In the hand slides that set a welding torch's height and cross position, this part travels 30 mm each way on a steel dovetail 120 mm long, between end plates. Heights are from the base's mounting face: the 60 degree dovetail stands from 12 to 20 mm and is 30 mm wide at its top, an M10 screw runs at 30 mm with a 14 mm collar that reaches 4 mm inward at one end plate, and the carried bracket sits at 42 mm on four M5 screws at 36 x 30 mm. A 4 mm brass gib takes up play on one side, a knock on the torch brings 89 N m that tries to tip the part off its dovetail, dust is present, and 120 are needed a year.

The saddle slides on steel and is its own nut, so I choose cast iron, which runs well on steel with little oil. It is milled from bar stock; no pattern is needed.

Sixty millimetres is the longest saddle that still travels 30 mm each way on a 120 mm base. It is 50 mm wide and 30 mm high. The dovetail groove is 4 mm wider on one side for the gib, and two M4 screws through that side set it.

The M10 thread is 24 mm long. At the collar's end a 15 mm counterbore, 6 mm deep, swallows the collar, so the saddle can reach the end plate. The other half is bored 11 mm to pass the screw.

A knock of 89 N m puts about 2.2 kN on the dovetail near one end, half of it on each lip. The thinner lip, beside the gib, is 5.7 mm thick at its root. With the load spread over 40 mm it bends at about 65 MPa, which grey iron bears.

The part in CadQuery (millimetres):

```python
"""Trim saddle."""

import math
import cadquery as cq

PITCH = {3: 0.5, 4: 0.7, 5: 0.8, 6: 1, 8: 1.25, 10: 1.5, 12: 1.75, 16: 2, 20: 2.5, 24: 3}
CORE = {3: 2.5, 4: 3.3, 5: 4.2, 6: 5, 8: 6.8, 10: 8.5, 12: 10.2, 16: 14, 20: 17.5, 24: 21}
CLEAR = {3: 3.4, 4: 4.5, 5: 5.5, 6: 6.6, 8: 9, 10: 11, 12: 13.5, 16: 17.5, 24: 26}
TRIM_L = 120
TRIM_W = 50
TRIM_FLAT = 12
TRIM_H = 42
TRIM_TRAVEL = 30
DOVE_W, DOVE_H, DOVE_ANGLE, DOVE_PLAY, DOVE_ROOF = 30, 8, 60, 0.05, 0.5
DOVE_LEAN = 1 / math.tan(math.radians(DOVE_ANGLE))
DOVE_ROOT = DOVE_W / 2 - DOVE_H * DOVE_LEAN
GIB_T = 4
GIB_SCREWS = 36
SADDLE_L, SADDLE_BOLTS, LEAD_Z, LEAD_NUT = TRIM_L - 2 * TRIM_TRAVEL, (36, 30), 30, 24
LEAD_COLLAR = (14, 4)
GIB_Z = TRIM_FLAT + DOVE_H / 2


def tapped(body, m, depth, plane, spacing):
    """Blind threads, drilled three pitches deeper."""
    for d, deep in ((m, depth), (CORE[m], depth + 3 * PITCH[m])):
        body = body.copyWorkplane(plane).rarray(*spacing, 2, 2).circle(d / 2).cutBlind(-deep)
    return body


def make_trim_saddle():
    mouth, deep = DOVE_ROOT + DOVE_PLAY, DOVE_H + DOVE_ROOF
    roof = mouth + deep * DOVE_LEAN
    way = [(-mouth, TRIM_FLAT), (mouth + GIB_T, TRIM_FLAT), (roof + GIB_T, TRIM_FLAT + deep), (-roof, TRIM_FLAT + deep)]
    dovetail = cq.Workplane("YZ").polyline(way).close().extrude(SADDLE_L / 2, both=True)

    top = cq.Workplane("XY", origin=(0, 0, TRIM_H))
    front = cq.Workplane("YZ", origin=(SADDLE_L / 2, 0, LEAD_Z))
    back = cq.Workplane("YZ", origin=(-SADDLE_L / 2, 0, LEAD_Z))
    gib_side = cq.Workplane("XZ", origin=(0, TRIM_W / 2, GIB_Z))

    saddle = (
        cq.Workplane("XY", origin=(0, 0, TRIM_FLAT))
        .box(SADDLE_L, TRIM_W, TRIM_H - TRIM_FLAT, centered=(True, True, False))
        .cut(dovetail)
        .copyWorkplane(front)
        .circle(10 / 2)
        .cutBlind(-SADDLE_L / 2)
        .copyWorkplane(front)
        .circle((LEAD_COLLAR[0] + 1) / 2)
        .cutBlind(-(SADDLE_L / 2 - LEAD_NUT))
        .copyWorkplane(back)
        .circle(CLEAR[10] / 2)
        .cutBlind(SADDLE_L / 2)
    )
    saddle = tapped(saddle, 5, 12, top, SADDLE_BOLTS)
    return (
        saddle.copyWorkplane(gib_side)
        .pushPoints([(-GIB_SCREWS / 2, 0), (GIB_SCREWS / 2, 0)])
        .circle(4 / 2)
        .cutBlind(TRIM_W / 4)
    )


result = make_trim_saddle()
```
